A camera head pans through 340 degrees and needs a fixed end stop, which it also touches gently when it looks for home. The part stands on a 2.5 mm deck over a 3.4 mm hole, 47.6 mm from the pan axis, and an M3 x 8 screw holds it from below.

A steel flag on the head, 5 mm wide, comes round from either side. Its blade spans 12.2 to 19.5 mm above the deck, and above that a wider shoulder passes over. The flag must land on a rubber tube, 5 mm inside, 8 mm outside and 6 mm long. The motor can press with 22 N, and a head running at full speed brings about 0.02 J. Yearly need: 1,000.

The rubber tube sets the shape. A 5 mm pin carries it, on an 8 mm foot whose shoulder stops it from sliding down. The shoulder is 12 mm above the deck, so the flag's blade meets rubber and not metal. The pin ends at 18.5 mm, which leaves 1 mm under the flag's shoulder.

If the rubber's force rises evenly over 0.5 mm, stopping 0.02 J peaks at 80 N, and the motor may add 22 N. Taken together, 102 N acting 15 mm up tips the 8 mm foot with 1.5 N m. The screw then holds about 380 N at a 4 mm arm, well below an M3's preload. Bending in the pin itself is slight.

6061 bar is therefore strong enough. It is turned in one chucking, then faced and tapped in a second. The thread is 7 mm deep, and the screw uses 5.5 mm of it.

CAD program (build123d, mm):

```python
"""Stop post. Its own axis is z, and the top of the deck that it stands on lies at z = 131.5."""

import math
from build123d import *

SEAM_Z = 134
SEAM_GAP = 1
BASE_TOP = SEAM_Z - SEAM_GAP / 2
DECK_TOP = BASE_TOP - 2
STOP_D = 5
STOP_PAD_Z = 143.5
STOP_TOP = 150
TOP = Plane.XY
FRONT = Plane.XZ
CUT = Mode.SUBTRACT
UP = (Align.CENTER, Align.CENTER, Align.MIN)


def tan(degrees):
    return math.tan(math.radians(degrees))


def outline(*corners):
    """A polygon through (u, v), or (u, v, radius) for a round corner."""
    points = [c[:2] for c in corners]
    if sum(a[0] * b[1] - a[1] * b[0] for a, b in zip(points, points[1:] + points[:1])) < 0:
        points.reverse()
    with BuildSketch() as s:
        Polygon(*points, align=None)
        for u, v, radius in (c for c in corners if len(c) > 2):
            fillet(s.vertices().sort_by_distance((u, v, 0))[0], radius)
    return s.sketch


def turned(*corners, mode=Mode.ADD):
    """Revolves an outline of (radius, z) about z."""
    return revolve(FRONT * outline(*corners), Axis.Z, mode=mode)


def posts(plane, spots, d, start, end, mode=Mode.ADD, draft=0):
    """Round bosses or holes, d across at their start."""
    way = plane.z_dir * math.copysign(1, end - start) * (-1 if plane is FRONT else 1)
    depth = abs(end - start)
    for u, v in spots:
        with Locations(Plane(plane.from_local_coords((u, v, -start if plane is FRONT else start)), z_dir=way)):
            if draft:
                Cone(d / 2, d / 2 - depth * tan(draft), depth, align=UP, mode=mode)
            else:
                Cylinder(d / 2, depth, align=UP, mode=mode)


def tapped(plane, spots, size, start, end):
    """Blind threads, with the drilled hole that runs on under them."""
    posts(plane, spots, size, start, end, CUT)
    posts(plane, spots, size - PITCH[size], end, end + math.copysign(3 * PITCH[size], end - start), CUT)


PITCH = {2: 0.4, 2.5: 0.45, 3: 0.5, 4: 0.7}
STOP_TAP = 7

r = STOP_D / 2
with BuildPart() as p:
    turned((0, DECK_TOP), (4, DECK_TOP), (4, STOP_PAD_Z), (r, STOP_PAD_Z), (r, STOP_TOP - 0.5), (r - 0.5, STOP_TOP), (0, STOP_TOP))
    tapped(TOP, [(0, 0)], 3, DECK_TOP, DECK_TOP + STOP_TAP)

result = p.part
```
